A small battery toy gears its motor down in steps. This piece is the step before the last, and turns freely on a fixed steel pin of 2.0 mm. Positions are along the pin.
- Driven by a pinion of 10 teeth, module 0.5, profile shift +0.25, at 11.5 mm centres, lying from −0.4 to 3.7.
- Drives a gear of 46 teeth, module 0.5, shift −0.25, at 14.0 mm centres, lying from 6.9 to 9.7. That gear's hub, 5.8 mm across, runs back past this piece.
- The two steps together give 16.6 to 1.
- Fixed bosses stand at −1.7 and 10.7.
- Runs at about 270 rpm. A slipping clutch limits the driven gear to 0.04 N m.
- Greased once, for life; 300,000 a year.

At the centres asked, the given 10 and 46 teeth leave 36 teeth for the wheel and 10 for the pinion, which makes the 16.6 to 1. Both are one acetal injection moulding, which runs on greased steel without a bush.

At the clutch's limit the pinion passes 40 / 11.5 = 3.5 N, so module 0.5 in plastic is ample. The 10 leaves are shifted by +0.25 to lessen undercut, and the wheel by −0.25, so each pair keeps its standard centres.

The wheel is 2.5 mm wide, and clears the neighbouring hub by 1.7 mm. Its web is thinned by 1.2 mm on one face. The pinion runs on to 10.0, past the driven gear's far face, and a hub reaches back to −1.5, which gives a bore 11.5 mm long on the pin.

End play is 0.9 mm. The gate lies on the pinion's end, where its scar may take 0.5 of that.

CAD program (build123d, mm):

```python
"""Middle gear."""

import math
from build123d import *

RIB_DRAFT = 0.6
MODULE, SHIFT, BACKLASH = 0.5, 0.25, 0.06
LEAVES = 10
MIDDLE_TEETH = 36
GEAR_W = 2.8
MIDDLE_W = 2.5
GEAR_WEB = 1.2
MIDDLE_HUB_X = -1.5
MIDDLE_X = 0.3
OUTPUT_X = 6.9
MIDDLE_END = OUTPUT_X + GEAR_W + 0.3
GEAR_BORE = 2.1
HUB_D = 4.4


def sin(degrees):
    return math.sin(math.radians(degrees))


def cos(degrees):
    return math.cos(math.radians(degrees))


def teeth(count, shift, tip):
    """An involute gear, 20 degrees, with a tooth on +x; tip is its addendum in modules."""
    pitch = MODULE * count / 2
    base, root, top = pitch * cos(20), pitch + MODULE * (shift - 1.25), pitch + MODULE * tip
    involute = lambda r: math.sqrt(max((r / base) ** 2 - 1, 0)) - math.acos(min(base / r, 1))
    half = lambda r: math.degrees((MODULE * (math.pi / 2 + 2 * shift * sin(20) / cos(20)) - BACKLASH) / (2 * pitch) + involute(pitch) - involute(r))
    start, step, edges = max(base, root), 360 / count, []
    for k in range(count):
        at = lambda r, side, k=k: (r * cos(k * step + side * half(r)), r * sin(k * step + side * half(r)))
        flank = start, (2 * start + top) / 3, top
        edges += [Edge.make_three_point_arc(*[at(r, side) for r in flank]) for side in (-1, 1)]
        edges += [Edge.make_line(at(top, -1), at(top, 1)), Edge.make_line(at(root, 1), at(root, -1, k + 1))]
        edges += [Edge.make_line(at(root, side), at(start, side)) for side in (-1, 1) if start > root]
    face = Face(Wire(edges))
    return Plane.XY * (face if face.normal_at().Z > 0 else -face)


def hub(z0, z1, d):
    return Solid.make_cone(d / 2, d / 2 - abs(z1 - z0) * math.tan(math.radians(RIB_DRAFT)), abs(z1 - z0), Plane((0, 0, z0), z_dir=(0, 0, z1 - z0)))


def bore(z0, z1, d):
    """A hole along z with a lead-in at z0."""
    way = math.copysign(1, z1 - z0)
    with BuildPart() as hole:
        with BuildSketch(Plane.XZ):
            Polygon((0, z0), (d / 2 + 0.25, z0), (d / 2, z0 + 0.3 * way), (d / 2, z1), (0, z1), align=None)
        revolve(axis=Axis.Z)
    return hole.part


def web(z, inner, outer):
    """Thins the wheel being built between its hub and its rim."""
    add(Solid.make_cylinder(outer, GEAR_WEB, Plane.XY.offset(z)) - Solid.make_cylinder(inner, GEAR_WEB, Plane.XY.offset(z)), mode=Mode.SUBTRACT)


back = MIDDLE_X + MIDDLE_W
with BuildPart() as gear:
    extrude(Pos(0, 0, MIDDLE_X) * teeth(MIDDLE_TEETH, -SHIFT, 1 - SHIFT), MIDDLE_W)
    web(MIDDLE_X, HUB_D / 2, MODULE * MIDDLE_TEETH / 2 - 2.1)
    extrude(Pos(0, 0, back) * teeth(LEAVES, SHIFT, 1.1), MIDDLE_END - back)
    add(hub(MIDDLE_X, MIDDLE_HUB_X, HUB_D))
    add(bore(MIDDLE_HUB_X, MIDDLE_END, GEAR_BORE), mode=Mode.SUBTRACT)

result = gear.part
```
